Please design the front half of a toy puppy's head, with a friendly mouth. Datum: shoulder axis on the middle plane, x to the tail, z up, in mm.

- Rear half: meets at x −8, 83 wide, z 45 to 131. Its lip enters 1.2, lying 1.05 inside the skin. Its four screw wells end at x −18, at y ±31, z 82 and y ±26, z 70; each has a 5.0 socket, 1 deep, for 2.2 screws from behind.
- Neck: 44 across, axis through (−4.3, 37), leaning 14.5° forward. Its front wall has 5.45 holes at y ±12, z 55.6, taking 30 N together.
- Visor: runs right across. Side outline from (−8, 88), forward axis raised 27°: (60, −6.6), (34, −3.3), (30.4, 0), (25.8, 18.8), (27.7, 21.8), (60, 25), plus 1.35 all round. A frame glued to the shell outside and a mask glued inside hold it; they lap the window's edge by 2.4 and 2.5.
- Nose: 4.8 boss from x −66 forward, z 94, screwed from inside.

100,000 a year.

The shell closes the head and carries visor, nose and half the neck load. It is moulded in ABS with a 2 mm wall, drawn along x, so every post, peg and socket points that way.

At the seam a rebate 1.3 mm deep leaves a 0.9 mm outer wall, so the rear lip slides in with 0.15 mm of play and hides the joint. Four 4.8 mm posts run back from the face and enter the wells by 1 mm, which locates the halves before the screws bite.

Two 4.3 mm pegs reach into the neck's holes. Each stands on a 1.2 mm web, because a slender peg growing from the distant face would bend. The visor window follows the outline at 1.5 mm, 0.15 mm clear of the visor, with a flat sill in its lowest corner where the two mould halves pass each other.

The nose boss drops into a 5 mm socket. The smile is a groove 0.45 mm deep.

CAD program (build123d, mm):

```python
"""Face shell."""

import math
from functools import cache
from build123d import *

WALL = 2.0
SINK, LEAN = 1.5, 0.026  # a half skin runs this far past its parting, and leans in by 1.5 degrees
DRAFT = 0.8  # degrees, on posts, pegs and bores; the pegs' webs have 0.55
SMALL, LARGE = 2.2, 2.6  # tapping screws
PILOT = {SMALL: 1.75, LARGE: 2.05}  # at the mouth
POST = {SMALL: 4.8, LARGE: 5.6}  # diameter at the tip
SPIGOT = 1.0
LINE_DEPTH = 0.45
DECK = (-4.3, 37)
NECK_LEAN = 14.5
NECK_R = 22
NECK_TOP = 29
NECK_PEG, NECK_PEG_Y, NECK_PEG_Z = 4.3, 12, (55.6, 64.6)
HEAD_SEAM, HEAD_MIDDLE = -8, 88
HEAD = ((-74.5, 80, 82, 1, 2, 0), (-74.5, 66, 100, 18, 2, 0), (-57, 52, 101, 30, 2, 0), (-42, 47, 116, 36, 2, 0.03), (-27, 46, 128, 40.5, 2.1, 0.1),
        (-8, 45, 132, 42, 2.15, 0.12), (11, 46, 128, 40.5, 2.1, 0.1), (27, 72, 112, 25, 2, 0.05), (27, 89, 91, 1, 2, 0))
HEAD_SCREWS = [(-18, side * y, z) for y, z in ((31, 82), (26, 70)) for side in (-1, 1)]
NOSE_Z, NOSE_SEAT = 94, -66
MOUTH = (21, 74.5), (17.5, 69.5), (10, 65.5), (0, 64.3)  # y, z
VISOR_LEAN = 27
VISOR = (-60, -6.6), (-34, -3.3), (-30.4, 0), (-25.8, 18.8), (-27.7, 21.8), (-60, 25)  # from the side, about the head's middle
SILL = (-39.4, 98.8)  # a flat in the window's lowest corner, where cavity and core pass each other


def at(point, degrees=0, y=0):
    """A place in the side view, turned counter-clockwise."""
    return Pos(point[0], y, point[1]) * Rot(0, -degrees, 0)


NECK = at(DECK, NECK_LEAN)
FACE = at((HEAD_SEAM, HEAD_MIDDLE), -VISOR_LEAN)


def faired(rows, t):
    """The row at t on a smooth batten laid along the rows."""
    k = min(max(int(t), 0), len(rows) - 2)
    u = t - k
    before = rows[k - 1] if k else [2 * a - b for a, b in zip(rows[0], rows[1])]
    after = rows[k + 2] if k + 2 < len(rows) else [2 * a - b for a, b in zip(rows[-1], rows[-2])]
    weights = (1 - u) ** 3, 3 * u**3 - 6 * u * u + 4, -3 * u**3 + 3 * u * u + 3 * u + 1, u**3
    return [sum(w * v for w, v in zip(weights, column)) / 6 for column in zip(before, rows[k], rows[k + 1], after)]


def spot(rows, t, turn, side):
    along, low, high, height, full, egg = faired(rows, t)
    radius = (abs(math.cos(turn)) ** full + abs(math.sin(turn)) ** full) ** (-1 / full)
    u, up = radius * math.cos(turn), radius * math.sin(turn) * (height + SINK * abs(side))
    half = (high - low) / 2 - LEAN * up * abs(side)
    return Vector(along, (low + high) / 2 + half * (u + egg * (1 - u * u)), up - SINK * abs(side))


@cache
def skin(rows, axes, side=0, inset=0):
    """A solid lofted along the rows, or the half of it on one side of its parting; inset moves its face inward."""
    sections, count, last = [], 16 if side else 28, 3 * (len(rows) - 1)
    for k in range(last + 1):
        points = []
        for j in range(count + abs(side)):
            turn = j / count * (math.pi if side else 2 * math.pi)
            p, ahead, beside = (spot(rows, k / 3 + dt, turn + du, side) for dt, du in ((0, 0), (1e-4, 0), (0, 1e-4)))
            p += (ahead - p).cross(beside - p).normalized() * inset
            points.append([p.X, p.Y, -SINK - inset / 20 if side and j in (0, count) else p.Z])
        if k in (0, last):
            points = [[points[count // 2][0] + (inset / 20 if k else -inset / 20), *p[1:]] for p in points]
        points = [Vector(*(dict(zip(axes, (a, b, c * (side or 1))))[name] for name in "xyz")) for a, b, c in points]
        line = Edge.make_spline(points, periodic=not side, parameters=list(range(count + 1)))
        sections.append(Wire([line, Edge.make_line(points[-1], points[0])] if side else [line]))
    return Solid.make_loft(sections)


def head(inset=0):
    return skin(HEAD, "xzy", 0, inset)


def rod(start, way, diameter, length, draft=0):
    """A round boss or hole; with draft in degrees it grows along its way."""
    plane = Plane(Plane(start, z_dir=way) * Rot(0, 0, 37))
    if not draft:
        return Solid.make_cylinder(diameter / 2, length, plane)
    return Solid.make_cone(diameter / 2, diameter / 2 + length * math.tan(math.radians(draft)), length, plane)


def block(start, way, width, depth, length, draft=0, x_dir=(1, 0, 0)):
    """A square boss or pocket, centred on start; with draft it grows along its way."""
    grow = length * math.tan(math.radians(draft))
    plane = Plane(start, x_dir=x_dir, z_dir=Vector(x_dir).cross(Vector(way)))
    return Solid.make_wedge(width, length, depth, -grow, -grow, width + grow, depth + grow, plane).moved(Pos(-(plane.x_dir * width + plane.z_dir * depth) / 2))


def post(origin, way, size, length):
    """A screw post that grows along way; origin is where the well ends, and the tip enters it by SPIGOT."""
    return rod(Vector(origin) - Vector(way) * SPIGOT, way, POST[size], length, DRAFT)


def pilot(origin, way, size, depth):
    start = Vector(origin) - Vector(way) * SPIGOT
    return [rod(start, way, PILOT[size], depth + SPIGOT, -DRAFT), rod(start, way, size + 0.2, 0.35, -45)]


def both_ways(points, flip=(-1, 1)):
    """Half an outline that ends on the middle line, and its mirror image."""
    return [*points, *((a * flip[0], b * flip[1]) for a, b in points[-2::-1])]


def curve(points, closed=False):
    return Edge.make_spline([Vector(p) for p in points], periodic=closed)


def band(line, width):
    """A strip with round ends along a flat curve."""
    steps = [k / 40 for k in range(41)]
    left, right = ([line @ t + (line % t).cross(Vector(0, 0, way)) * width / 2 for t in steps] for way in (1, -1))
    ends = [Edge.make_three_point_arc(left[k], line @ t + (line % t) * way * width / 2, right[k]) for k, t, way in ((0, 0, -1), (-1, 1, 1))]
    return Face(Wire([curve(left), curve(right), *ends]))


def visor_prism(grow):
    with BuildPart() as prism:
        with BuildSketch(Plane.XZ):
            Polygon(*VISOR, align=None)
            if grow:
                offset(amount=grow, kind=Kind.INTERSECTION)
        extrude(amount=50, both=True)
    return prism.part


def neck_opening(grow=0):
    return rod((0, 0, 0), (0, 0, 1), 2 * (NECK_R + 0.25 + grow), NECK_TOP + 0.3).moved(NECK)


def neck_pegs(way, tip, web, z):
    """Two pegs that grow along x from their tips to the shell, each on a web."""
    return [solid for y in (-NECK_PEG_Y, NECK_PEG_Y) for solid in (rod((tip, y, z), way, NECK_PEG, 35, DRAFT), block((web, y, z - 5), way, 1.2, 10, 28, 0.55, (0, 1, 0)))]


def nose_socket(grow=0):
    return rod((NOSE_SEAT + grow, 0, NOSE_Z), (-1, 0, 0), POST[SMALL] + 0.2 + 2 * grow, 12, DRAFT)


@cache
def make_face_shell():
    forward = (-1, 0, 0)
    with BuildPart() as room:
        add(head(WALL))
        add([post(p, forward, SMALL, 52) for p in HEAD_SCREWS], mode=Mode.SUBTRACT)
        add([rod((NOSE_SEAT + 1.8, 0, NOSE_Z), forward, POST[SMALL] + 2.8, 12, DRAFT)], mode=Mode.SUBTRACT)
    with BuildPart() as peg:
        add(neck_pegs(forward, -23.5, -30.3, NECK_PEG_Z[0]))
        add(head(1), mode=Mode.INTERSECT)
    with BuildPart() as rebate:
        add(head(0.9))
        split(bisect_by=Plane.YZ.offset(HEAD_SEAM - 1.3))
    with BuildPart() as smile:
        with BuildSketch(Plane.YZ.offset(-50)):
            add(band(curve(both_ways(MOUTH)), 1.3))
            for s in (-1, 1):
                with Locations((s * MOUTH[0][0], MOUTH[0][1] + 0.3)):
                    Ellipse(2.1, 1.3, rotation=-s * 20)
        extrude(amount=-30)
        add(head(LINE_DEPTH), mode=Mode.SUBTRACT)
    with BuildPart() as shell:
        add(head())
        add(room.part, mode=Mode.SUBTRACT)
        split(bisect_by=Plane.YZ.offset(HEAD_SEAM), keep=Keep.BOTTOM)
        add([rebate.part, smile.part], mode=Mode.SUBTRACT)
        add([visor_prism(1.5).moved(FACE), neck_opening(), nose_socket(), rod((NOSE_SEAT - 1, 0, NOSE_Z), (1, 0, 0), SMALL + 0.2, 4)], mode=Mode.SUBTRACT)
        add(block((SILL[0], 0, SILL[1]), (0, 0, 1), 5, 80, 2, 15), mode=Mode.SUBTRACT)
        add(peg.part)
        add([hole for p in HEAD_SCREWS for hole in pilot(p, forward, SMALL, 12)], mode=Mode.SUBTRACT)
    return shell.part


result = make_face_shell()
```
